- Runner for a 43 kg sled that a winch drags through concrete pipes at up to 1.3 m/min; two runners share the weight.
- It lies square to its legs, tilted 45 degrees across the pipe.
- Two leg sockets of 35 mm tube are welded on top, 790 mm apart. On the right side both stand 35 mm nearer the winch than on the left, yet both runners' tips must stand level, so that they meet a joint together.
- The sockets must drain.
- A 20 mm tube stub is welded on top, 125 mm from the winch-side socket, towards the trailing end.
- It climbs joint steps of 25 mm towards the winch, and is sometimes pulled back a little.
- Behind the trailing left socket's axis, 100 mm is free before the spray zone.
- If it catches, 1.5 kN acts along it.
- 50 a year, with one pattern for both sides if possible.

A flat bar does this job, and mild steel welds easily and is cheap to replace when worn. I cut 50 × 6 mm blanks by laser and bend up both ends; zinc plating follows welding.

The flat is 910 mm long, which covers the socket positions of both sides. The toe towards the winch is 70 mm long at 25 degrees and lifts its tip 30 mm, enough for a 25 mm step. The heel only has to slide back over small edges: 32 mm at 18 degrees. It ends about 64 mm behind the left socket's axis, clear of the spray.

Four 8 mm drain holes make one pattern fit both sides. Two lie under the left-hand socket positions and two under the right-hand ones, 35 mm further on. On either skid, the spare pair stays open beside the sockets. With holes on the skid's middle line, each socket, with its 31 mm bore at 45 degrees, would keep a puddle about 8 mm deep in its low corner. So each hole lies 10 mm off that line, towards the edge that lies lower on its side of the sled: the left-hand pair one way, the right-hand pair the other. That leaves about 1 mm of water. The inner bend radius is 12 mm, twice the thickness. Tip corners are rounded to 3 mm, and long edges are broken by 0.5 mm.

CAD program (build123d, mm):

```python
"""Skid. The origin is the middle of the flat's underside; y runs towards the winch, and z up to the sockets."""

import math
from build123d import *

LEG_Y, LEG_SPAN = 226, 790  # left trailing socket, from the trailing end of the sled's beam; trailing to winch-side socket
SLEEVE_D = 35
CUT_EDGE = 0.5  # chamfer on the cut edges of pieces that are too long for the tumbler
SKID_W, SKID_T, SKID_BEND_R, SKID_CORNER = 50, 6, 12, 3
SKID_FLAT, SKID_AHEAD = 910, 32  # the flat begins this far behind the left trailing socket's axis; the two skids' tips stand level
SKID_HEEL = 32, 18  # length and angle of the turned-up trailing end
SKID_TOE = 70, 25  # the end that leads towards the winch rises 30, to climb a pipe joint or a layer of lining
SKID_DRAIN_D = 8  # under each foot socket, for a left or a right skid
SKID_DRAIN_LOW = 10  # from the middle line towards the lower edge, which is at +x on a left skid and at -x on a right one
SKID_Y = LEG_Y - SKID_AHEAD + SKID_FLAT / 2
SKID_DRAINS = [(x, LEG_Y + span + stagger - SKID_Y) for span in (0, LEG_SPAN) for x, stagger in ((SKID_DRAIN_LOW, 0), (-SKID_DRAIN_LOW, SLEEVE_D))]


def trough(half, arms, thickness, radius):
    """The section of a strip with its left and right ends (arm, angle) bent up: underside on y = 0, half and arm measured inside, to the sharp corner."""
    sides = []
    for side, (arm, angle) in zip((-1, 1), arms):
        a = math.radians(angle)
        x, y = half + arm * math.cos(a), thickness + arm * math.sin(a)
        corners = [(half, thickness), (x, y), (x + thickness * math.sin(a), y - thickness * math.cos(a)), (half + thickness * math.tan(a / 2), 0)]
        sides.append([(side * u, v) for u, v in corners])
    with BuildSketch() as sketch:
        Polygon(*sides[0], *sides[1][::-1], align=None)
        fillet(sketch.vertices().filter_by(lambda v: abs(v.Y) < 1e-6), radius + thickness)
        fillet(sketch.vertices().filter_by(lambda v: abs(abs(v.X) - half) < 1e-6), radius)
    return sketch.sketch


with BuildPart() as skid:
    extrude(Plane.YZ * trough(SKID_FLAT / 2, (SKID_HEEL, SKID_TOE), SKID_T, SKID_BEND_R), SKID_W / 2, both=True)
    fillet(skid.edges().filter_by(lambda e: abs(e.length - SKID_T) < 1e-3 and e.center().Z > SKID_T), SKID_CORNER)
    chamfer(skid.edges().filter_by(lambda e: min(abs(e.length - SKID_T), abs(e.length - SKID_W)) > 1e-3), CUT_EDGE)
    with Locations(*SKID_DRAINS):
        Hole(SKID_DRAIN_D / 2)
    chamfer(skid.edges(Select.LAST).filter_by(GeomType.CIRCLE), CUT_EDGE)

result = skid.part
```
